This is the muscle of an air-driven glove: a flexible link that pushes two hollow blocks apart and pulls them together again. The blocks' faces stand 11.5 mm apart. Each has a ring groove 3.25 mm deep, 10.5 mm inside and 13 mm outside, in which the link must seal and hold by itself. The blocks fold by up to 45 degrees about a line in the cloth, 11.5 mm below the grooves' axis. At 1 bar and full fold, 0.06 N m should be left for the finger. Pressure runs from -0.6 to 1.3 bar, for some 164,000 cycles. The next row's axis comes within 20 mm. At 640,000 a year, one shape should serve every place.

Silicone of 80 Shore A, moulded between two halves and a corrugated core, gives a thin skin with no joint. The fold wall is 0.5 mm, and 1 mm at the crests. The two end roots, beside the collars, are 11.1 mm outside: 10.7 mm over the collar's 10.1 mm bore would leave only 0.3 mm, too weak a place for a skin that flexes there at every stroke. At 11.1 mm they have 0.5 mm as well.

There are four V folds, 18 mm over the crests and 10.7 mm at the three roots between them. At 45 degrees the far side must reach about 24 mm. Eight flanks of 3.9 mm hold 31 mm, so they unfold; three folds in the same gap would hold 24 mm and be pulled flat. The 18 mm crests clear a neighbour 20 mm away.

A mean diameter of 13.3 mm gives 13.9 N at 1 bar, or 0.160 N m about the cloth. I estimate that the folds take 0.095 of it at full bend, which leaves 0.065.

Collars 1.6 mm thick and 2.6 mm long are squeezed into the 1.25 mm grooves. The part is blown off its core: a 9.7 mm root passes a 16 mm crest, a stretch of 65%, which needs a trial.

The part in build123d (millimetres):

```python
"""Bellows. Four sharp V folds between two collars. One moulding serves every gap of every digit, and a worn one is changed by itself."""

import math
from build123d import *

BELLOWS_D, BELLOWS_L, FOLDS = 18, 11.5, 4
CREST_ANGLE, CREST_R = 30, 0.35  # half the angle of a fold's sharp edge, and its radius
FLANK, ROOT_D, ROOT_R = 10, 10.7, 0.3  # half the angle of the V between two folds, and its bottom
SKIN, CREST_INSIDE_R = 0.5, 0.25
COLLAR_D, COLLAR_BORE, COLLAR_L = 13.3, 10.1, 2.6  # the thick end that seals in a mount
EDGE_R = 0.5


def outline(*corners):
    """A face through corners (x, y) or (x, y, radius)."""
    face = Face(Wire.make_polygon([c[:2] for c in corners]))
    for x, y, radius in (c for c in corners if len(c) > 2 and c[2]):
        face = face.fillet_2d(radius, [face.vertices().sort_by_distance((x, y, 0))[0]])
    return face if face.normal_at().Z > 0 else -face


def bellows_form(inside=False, beyond=0):
    """The solid within the bellows' skin, or the room inside it, whose bore runs on by beyond."""
    sine, slope = math.sin(math.radians(FLANK)), math.tan(math.radians(FLANK))
    step, end = BELLOWS_L / FOLDS / 2, BELLOWS_L / 2 + COLLAR_L + beyond
    root_r = ROOT_R + SKIN * inside
    root = ROOT_D / 2 + ROOT_R - root_r / sine  # root and peak: where the flanks would meet
    peak = root + step / slope
    if inside:
        crest = [(peak, 0, CREST_INSIDE_R)]
    else:
        edge = math.radians(CREST_ANGLE)
        tip = BELLOWS_D / 2 - CREST_R + CREST_R / math.sin(edge)
        heel = (tip * math.tan(edge) - peak * slope) / (math.tan(edge) - slope)
        crest = [(heel, (heel - peak) * slope, EDGE_R), (tip, 0, CREST_R), (heel, (peak - heel) * slope, EDGE_R)]
    half = [(r, k * step + z, radius) for k in range(FOLDS + 1) for r, z, radius in (crest if (FOLDS - k) % 2 else [(root, 0, root_r)])]
    bore, collar = COLLAR_BORE / 2, COLLAR_D / 2
    if inside:
        half[-1:] = [(bore, BELLOWS_L / 2 - (bore - root) * slope, root_r), (bore, end, 0)]
    else:
        end_root_r = (bore + SKIN - root) * sine / (1 - sine)  # a rounder bottom lifts the end roots, so that the skin keeps its thickness over the bore
        half[-1:] = [(root, BELLOWS_L / 2, end_root_r), (collar, BELLOWS_L / 2 + (collar - root) * slope, CREST_R), (collar, end, EDGE_R)]
    half.append((0, end, 0))
    with BuildPart() as form:
        with BuildSketch(Plane.XZ):
            add(outline(*((r, -z, radius) for r, z, radius in half[:0:-1]), *half))
        revolve(axis=Axis.Z)
    return form.part


outside, inside = bellows_form(), bellows_form(inside=True, beyond=1)
with BuildPart() as bellows:
    add(outside)
    add(inside, mode=Mode.SUBTRACT)

result = bellows.part
```
